- Covers a robot vacuum's left drive wheel and holds its swing arm down.
- Datum: x outward from the centreline, y back from the axle, z from the floor.
- Chassis well: rim at z 30, x 106 to 149, y −77.5 to 39. Bosses for ST2.9 tapping screws (101, 28), (101, 2), (102, −76), (154, 28); 2 mm pegs (101, −34), (154, 12).
- Arm: pivot y −57.9, z 30; trunnions 28 mm at x 107, 8 mm at x 148. End radius 22 about the axle, 58 from the pivot. It stands 4° up; stop it 1.2° higher and 28° lower.
- Arm's horn: x 143 to 145.5, through the roof, 14° forward; flanks taper from radius 7 to 3.5 over 33.5. A 5 mm finger at its tip reaches in to x 136 and works the microswitch.
- Tyre: 68 × 16, at x 118.
- Spring: 15.7 N forward at (144.3, 20, 66).
- Microswitch: holes 6.5 apart about (133.8, −41.2).
- Lid hinge sweeps radius 17.3 about y −62, z 75, x 104 to 132; its ribs, x 110 to 126, sweep radius 21.
- Leads: x 97 to 104, above z 52.
- Deck: z 72.
- 500,000 yearly.

One PC-ABS moulding does the work of roof, bearing caps, stops and brackets. A single mould can form all of these.

The main roof's inside is at 30 + 58 × sin 5.2° + 22, or about 57 mm, so the arm's end meets it exactly at the upper limit. The tyre needs more. A narrow hood over it reaches 70.2 mm inside, 1 mm above the raised tyre, and 71.8 mm outside, just under the deck.

The horn passes through a slot. The slot's rear end, at y −46.7, stops it at full drop. The roof dips to z 53 where the lid's hinge sweeps. A sharp rear edge on the dip, at y −47.9 and z 59.2, would be 21.2 mm from the hinge's axis, so it would clear the hinge's ribs by only 0.2 mm. The hinge has 0.15 mm of play, so they might rub. This edge therefore has a 1 mm chamfer, which gives over 0.8 mm and keeps the wall at 2 mm.

Half bores with 0.3 mm of play close over the trunnions. One peg fits a round hole. The far one has a slot with 0.5 mm of freedom each way, so shrinkage can't strain the housing.

A lug on the roof has an eye for the spring's hook. The switch gets a peg and a screw hole beside the horn, and two forks on the inner wall carry the leads. Walls are 2 mm, the hood's roof 1.6 mm.

CAD program (FreeCAD, mm):

```python
"""Left wheel housing."""

import math
import FreeCAD as App
import Part
from FreeCAD import Vector

DRAFT, WALL, THIN = 1, 2, 1.6
CORNER_R = 1
ROOT_R = 0.5
HEIGHT = 81.3
SWITCH_PILOT = 1.25
SWITCH_PITCH = 6.5
SWITCH_PRESSED = 6.1
PINION = 12
WHEEL_TEETH = 46
FINE = 0.6
COARSE = 0.8
FINE_CENTRES, COARSE_CENTRES = (m * (PINION + WHEEL_TEETH) / 2 for m in (FINE, COARSE))
PIN_D = 2
WHEEL_R = 34
ARM = 2 * FINE_CENTRES + COARSE_CENTRES
PIVOT_Z = 30
ARM_X = 127
ARM_LIFT = 1.2
ARM_TILT = math.degrees(math.asin((WHEEL_R - PIVOT_Z) / ARM))
PIVOT_Y = -ARM * math.cos(math.radians(ARM_TILT))
CASE_TAIL = 22
CASE_DEEP = 16
COVER_T = 2.5
SLEEVE_R = 14
TRUNNION_R = 4
HORN, HORN_LEAN, HORN_ROOT, HORN_TIP, FINGER_R = 33.5, 14, 7, 3.5, 2.5
HORN_Y, HORN_Z = PIVOT_Y - HORN * math.sin(math.radians(HORN_LEAN)), PIVOT_Z + HORN * math.cos(math.radians(HORN_LEAN))
SPRING_X, SPRING_Z, SPRING_END = ARM_X + CASE_DEEP + COVER_T / 2, HORN_Z + 3.5, 20
SPRING_WIRE = 0.9
EYE_D = 1.4
EYE_TAB = 3.6
WELL, HOOD_ROOF = (106, 149, -77.5, 39), 70.2  # wheel housing: x and y at its foot
WELL_ROOF = PIVOT_Z + ARM * math.sin(math.radians(ARM_TILT + ARM_LIFT)) + CASE_TAIL
WELL_DIP = (133, -48, 53)  # x, y and z of the dip in its roof that the lid's hinge swings through
DIP_CHAMFER = 1  # on the dip's rear edge, which the hinge's ribs would otherwise clear by only 0.2
WELL_SCREWS, WELL_PEGS = [(101, 28), (101, 2), (102, -76), (154, 28)], [(101, -34), (154, 12)]
WELL_HOLE, PEG_SLOT = 3.4, 0.5  # the hole is ISO 273 medium for M3, here for an ST2.9 tapping screw; the far peg stands in a slot, and is free by that much each way
FORK_YS, FORK_SLOT = (-25, 15), (96, 104.5, 52)  # forks on its inner wall carry the rear leads: the slot's two x and its floor
DROP_SWITCH = (133.8, 2 * PIVOT_Y - HORN_Y + FINGER_R + SWITCH_PRESSED)
FAR = 400


def sin(degrees):
    return math.sin(math.radians(degrees))


def cos(degrees):
    return math.cos(math.radians(degrees))


def tan(degrees):
    return math.tan(math.radians(degrees))


def rect(x0, x1, y0, y1, corner):
    """The four corner discs of a rounded rectangle."""
    return [(x0 + corner, y0 + corner, corner), (x1 - corner, y0 + corner, corner), (x1 - corner, y1 - corner, corner), (x0 + corner, y1 - corner, corner)]


def grown(discs, by):
    return [(x, y, r + by) for x, y, r in discs]


def outline(discs, z=0):
    """The line that a band takes round discs (x, y, radius), listed anticlockwise."""
    pairs = list(zip(discs, discs[1:] + discs[:1]))
    normals = [math.atan2(b[1] - a[1], b[0] - a[0]) - math.acos((a[2] - b[2]) / math.dist(a[:2], b[:2])) for a, b in pairs]
    on = lambda disc, angle: Vector(disc[0] + disc[2] * math.cos(angle), disc[1] + disc[2] * math.sin(angle), z)
    edges = []
    for (a, b), start, end in zip(pairs, normals, normals[1:] + normals[:1]):
        sweep = (end - start) % math.tau
        edges.append(Part.LineSegment(on(a, start), on(b, start)).toShape())
        edges.append(Part.Arc(on(b, start), on(b, start + sweep / 2), on(b, end)).toShape())
    return Part.Wire(edges)


def block(discs, z0, z1, draft=DRAFT):
    """An outline at z0, drawn to z1 and narrowing by the draft; a negative draft widens."""
    if not draft:
        return Part.Face(outline(discs, z0)).extrude(Vector(0, 0, z1 - z0))
    return Part.makeLoft([outline(discs, z0), outline(grown(discs, -abs(z1 - z0) * tan(draft)), z1)], True, True)


def post(x, y, d, z0, z1, draft=DRAFT):
    """A round boss or hole, d across at z0."""
    base, way, high = Vector(x, y, z0), Vector(0, 0, math.copysign(1, z1 - z0)), abs(z1 - z0)
    if not draft:
        return Part.makeCylinder(d / 2, high, base, way)
    return Part.makeCone(d / 2, d / 2 - high * tan(draft), high, base, way)


def hole(x, y, d, z0, z1):
    return post(x, y, d, z0, z1, 0)


def rod_x(y, z, d, x0, x1):
    return Part.makeCylinder(d / 2, x1 - x0, Vector(x0, y, z), Vector(1, 0, 0))


def slab(x0, x1, y0, y1, z0, z1):
    return Part.makeBox(x1 - x0, y1 - y0, z1 - z0, Vector(x0, y0, z0))


def rib(x0, x1, y0, y1, z0, z1, draft=DRAFT):
    """A square-cornered block, of that size at z0."""
    def ring(z, e):
        corners = [(x0 + e, y0 + e), (x1 - e, y0 + e), (x1 - e, y1 - e), (x0 + e, y1 - e), (x0 + e, y0 + e)]
        return Part.makePolygon([Vector(x, y, z) for x, y in corners])
    return Part.makeLoft([ring(z0, 0), ring(z1, abs(z1 - z0) * tan(draft))], True, True)


def prism_x(points, x0, x1):
    profile = Part.makePolygon([Vector(x0, y, z) for y, z in points + points[:1]])
    return Part.Face(profile).extrude(Vector(x1 - x0, 0, 0))


def led_in(x, y, d, z0, z1, lead):
    """A hole from z0 to z1 with a lead-in chamfer at z0."""
    way = math.copysign(lead, z1 - z0)
    return hole(x, y, d, z0, z1).fuse(post(x, y, d + 2 * lead, z0, z0 + way, 45))


def slotted(at, toward, d, free, z0, z1, lead):
    """Such a hole for the second of two pins, drawn out each way along the line toward the first."""
    way = (Vector(*toward, 0) - Vector(*at, 0)).normalize() * free
    discs = [(at[0] + s * way.x, at[1] + s * way.y, d / 2) for s in (-1, 1)]
    return block(discs, z0, z1, 0).fuse(block(discs, z0 + math.copysign(lead, z1 - z0), z0, -45))


def level_edges(shape, z):
    return [edge for edge in shape.Edges if all(abs(point.z - z) < 0.001 for point in edge.discretize(3))]


def eased(solid, radius, z):
    """The solid with its level edges at that height rounded."""
    return solid.makeFillet(radius, level_edges(solid, z))


def footed(solid, z, radius=CORNER_R):
    """A wall, rib or boss with a fillet round its foot, where it stands on a face at that height."""
    base = slab(-FAR, FAR, -FAR, FAR, z - FAR, z)
    both = base.fuse(solid).removeSplitter()
    return both.makeFillet(radius, [edge for edge in level_edges(both, z) if edge.Length < FAR]).cut(base)


def screw_boss(x, y, z0, z1, d):
    """A boss from z0 to its face at z1, d across at the face."""
    return post(x, y, d, z1, z0, -DRAFT)


def switch_peg(x, y, z):
    """A lever switch is located by a peg in its inner hole, and screwed through the outer one."""
    return post(x - math.copysign(SWITCH_PITCH / 2, x), y, PIN_D - 0.06, z, z + 4, 0.6)


def switch_screw(x, y):
    return x + math.copysign(SWITCH_PITCH / 2, x), y


def switch_pilot(x, y, z):
    return led_in(*switch_screw(x, y), SWITCH_PILOT, z, z - 4.8, 0.2)


def arm_bearings():
    """The two bores for a wheel arm's trunnions, half in the chassis and half in the wheel housing."""
    return [rod_x(PIVOT_Y, PIVOT_Z, 2 * r + 0.3, x - 3, x + 3) for x, r in ((WELL[0] + 1, SLEEVE_R), (WELL[1] - 1, TRUNNION_R))]


def roof_dip(wall=0):
    x, y, z = WELL_DIP
    top = WELL_ROOF + WALL
    dip = rib(0, x + wall, -FAR, y + wall, z - wall, top, -DRAFT)
    return dip.makeFillet(CORNER_R + wall, [edge for edge in dip.Edges if edge.CenterOfMass.z < top - 0.1])


def well_room():
    """The room for the wheel, open at its foot, with all its other corners rounded."""
    room = block(grown(plan, -WALL), PIVOT_Z, WELL_ROOF).cut(roof_dip(WALL)).removeSplitter()
    corners = []
    for edge in room.Edges:
        box = edge.BoundBox
        in_roof = box.ZMin > WELL_ROOF - 0.1
        # where the dip meets the inner and front walls
        along_wall = box.ZMin > WELL_DIP[2] - WALL - 1 and (box.XMax < WELL[0] + 6 or box.YMax < WELL[2] + 6)
        if in_roof or along_wall:
            corners.append(edge)
    return room.makeFillet(CORNER_R, corners)


def spring_eye():
    """The hole for the spring's rear hook, and the room under the tab ahead of it."""
    y = SPRING_END - SPRING_WIRE / 2 + EYE_D / 2
    return [rod_x(y, SPRING_Z, EYE_D, SPRING_X - 1.4, SPRING_X + 2), slab(SPRING_X - 1.4, SPRING_X + 2, SPRING_END - 2.6, SPRING_END + 0.5, WELL_ROOF + WALL, SPRING_Z - EYE_TAB / 2)]


roof, plan, hood = WELL_ROOF + WALL, rect(*WELL, 5), rect(WELL[0] + 0.6, ARM_X + 3.5, -30.5, 30.5, 4)
under = WELL_ROOF - 2 * CORNER_R
lean = HORN_LEAN - math.degrees(math.asin((HORN_ROOT - HORN_TIP) / HORN))
stop = PIVOT_Y + (HORN_ROOT + (roof - PIVOT_Z) * sin(lean)) / cos(lean)
brink = WELL_DIP[1] + (roof - WELL_DIP[2]) * tan(DRAFT)  # the y at which the dip's rear wall meets the roof

hood_shell = footed(eased(block(hood, roof, HOOD_ROOF + THIN), CORNER_R + THIN, HOOD_ROOF + THIN), roof)
housing = block(plan, PIVOT_Z, roof).fuse(hood_shell.common(block(plan, PIVOT_Z, HEIGHT))).removeSplitter()
housing = housing.cut(roof_dip())
feet = [block([(x, y, 3.6), (x + (5.5 if x < ARM_X else -5.5), y, 3.4)], PIVOT_Z, PIVOT_Z + WALL, 0) for x, y in WELL_SCREWS + WELL_PEGS]
housing = housing.fuse(feet).removeSplitter()

left, right, floor = FORK_SLOT
slot = rib(left, right, -FAR, FAR, floor, roof, -DRAFT)
forks = [rib(left - 2, WELL[0] + 1.5, y - 1.1, y + 1.1, PIVOT_Z, WELL_ROOF + 1, 0.6).cut(slot) for y in FORK_YS]
housing = housing.fuse(forks).removeSplitter()
# the upright corners between the forks and the wall
roots = [edge for edge in housing.Edges
         if edge.BoundBox.ZLength > 20
         and WELL[0] < edge.CenterOfMass.x < WELL[0] + 1
         and any(abs(edge.CenterOfMass.y - y) < 2 for y in FORK_YS)]
housing = housing.makeFillet(ROOT_R, roots)

housing = housing.fuse(switch_peg(*DROP_SWITCH, roof)).removeSplitter()
lug = [(SPRING_END - 2.3, roof), (SPRING_END - 2.2, SPRING_Z + EYE_TAB / 2), (SPRING_END + 3, SPRING_Z + EYE_TAB / 2), (WELL[3] - WALL, roof)]
housing = housing.fuse(prism_x(lug, 0, FAR).common(rib(SPRING_X - 1.3, SPRING_X + 1.3, -FAR, FAR, roof, HOOD_ROOF))).removeSplitter()
hood_room = eased(block(grown(hood, -WALL), under, HOOD_ROOF), CORNER_R, HOOD_ROOF)
housing = housing.cut([well_room(), hood_room] + spring_eye()).removeSplitter()
housing = housing.fuse(screw_boss(*switch_screw(*DROP_SWITCH), WELL_ROOF, roof - 5.6, 3.6)).removeSplitter()
housing = housing.cut(switch_pilot(*DROP_SWITCH, roof))
housing = housing.cut(arm_bearings())
housing = housing.cut(prism_x([(brink - 1, roof - DIP_CHAMFER - 1), (brink + DIP_CHAMFER + 1, roof + 1), (brink - 1, roof + 1)], 0, WELL_DIP[0] - CORNER_R))  # the chamfer ends short of the dip's rounded corner
housing = housing.cut([slab(WELL_DIP[0] + 2.4, WELL[1] - 2.9, PIVOT_Y - 13, stop, under, roof)]
    + [hole(x, y, WELL_HOLE, PIVOT_Z, PIVOT_Z + WALL) for x, y in WELL_SCREWS]
    + [led_in(*WELL_PEGS[0], PIN_D + 0.1, PIVOT_Z, PIVOT_Z + WALL, 0.3), slotted(*WELL_PEGS[::-1], PIN_D + 0.1, PEG_SLOT, PIVOT_Z, PIVOT_Z + WALL, 0.3)])

result = housing.removeSplitter()
Part.show(result)
```
